A horn antenna's holder stands off from a round base on four of these, leaving room for its cable between the two. Datum: the base's front face.

- Each end is held by an M4 screw that reaches 10 mm into this part. The four stand on a 42 x 30 mm rectangle.
- In the middle, a socket with its plug sticks out 27 mm from the base.
- The horn's adapter reaches back 16 mm from the holder toward the base.
- Between plug and adapter a 4 mm coaxial lead must run 7 mm straight and then turn aside with a 13 mm bend radius. It leaves between two of these parts, across the 30 mm spacing.
- Load: holder, adapter and horn, 0.3 kg, centred 130 mm from the base, turning at 5 rpm.
- All four in a set must match in length.
- 120 a year, indoors.

The cable sets the length. Plug 27, adapter 16, straight 7, bend 13 and half the lead's thickness add up to 65 mm; 74 mm leaves 9 mm to spare.

A plain round rod does the rest. It is turned from 6061 bar, 11 mm across, and both ends are faced on the lathe, so a set comes out equal and the holder stands square. At 120 a year this is a short bar job with no tooling.

Each end has an M4 thread 12 mm deep, 2 mm more than the screw needs. The wall round the thread is 3.5 mm. Between two rods on the 30 mm spacing there are 19 mm free, so the 4 mm lead passes easily.

The load is small: 0.3 × 9.81 × 0.13 = 0.38 N m, shared by two pairs 30 mm apart, is about 6 N along each rod.

CAD program (build123d, mm):

```python
"""Fixture rod."""

from build123d import *

UP = (0, 0, 1)
DOWN = (0, 0, -1)
REAR = (1, 0, 0)
FAR = (0, 1, 0)
SMA = 6.35  # 1/4-36 UNS, the thread of an SMA bulkhead
PITCH = {3: 0.5, 4: 0.7, 5: 0.8, 6: 1, SMA: 0.706, 8: 1.25, 10: 1.5, 12: 1.75, 16: 1.5, 24: 1.5}
LEAD_IN = 0.5
ROD_D = 11
ROD_L = 74
ROD_THREAD = 12
FIXTURE_ROD = ([(ROD_D, 0, ROD_L)], [])


def spot(point, way=UP, x=None):
    return Plane(origin=point, z_dir=way, x_dir=x or (FAR if abs(way[0]) == 1 else REAR)).location


def raised(spots, by):
    return [at * Pos(0, 0, by) for at in spots]


HANGING = (Align.CENTER, Align.CENTER, Align.MAX)


def drilled(spots, d, depth, above=0):
    with Locations(*raised(spots, above)):
        Cylinder(d / 2, depth + above, align=HANGING, mode=Mode.SUBTRACT)


def tapped(spots, m, depth, above=0):
    """A blind thread; its core hole goes three pitches further."""
    drilled(spots, m, depth, above)
    drilled(spots, m - PITCH[m], depth + 3 * PITCH[m])


def revolved(corners, at=Pos(), mode=Mode.ADD):
    plane = Plane(at)
    revolve(Face(Wire.make_polygon([plane.from_local_coords((r, 0, z)) for r, z in corners])), Axis(plane.origin, plane.z_dir), mode=mode)


def contour(steps, outside=True, lead=LEAD_IN):
    """(r, z) along a row of diameters, with a chamfer on each edge that stands out."""
    sense, points = 1 if outside else -1, []
    for k, (d, z0, z1) in enumerate(steps):
        rises = [sense * (d - steps[n][0]) / 2 if 0 <= n < len(steps) else lead for n in (k - 1, k + 1)]
        points += [(d / 2 - sense * lead, z0), (d / 2, z0 + lead)] if rises[0] >= lead else [(d / 2, z0)]
        points += [(d / 2, z1 - lead), (d / 2 - sense * lead, z1)] if rises[1] >= lead else [(d / 2, z1)]
    return [p for k, p in enumerate(points) if k == 0 or p != points[k - 1]]


def turned(outside, inside=(), at=Pos(), lead=LEAD_IN):
    bore = contour(inside, False, lead) if inside else [(0, outside[0][1]), (0, outside[-1][2])]
    if bore[-1][1] < outside[-1][2]:  # a blind bore
        bore = bore[:-2] + [(inside[-1][0] / 2, inside[-1][2]), (0, inside[-1][2]), (0, outside[-1][2])]
    revolved(contour(outside, True, lead) + bore[::-1], at)


with BuildPart() as rod:
    turned(*FIXTURE_ROD)
    tapped([spot((0, 0, 0), DOWN), Pos(0, 0, ROD_L)], 4, ROD_THREAD)

result = rod.part
```
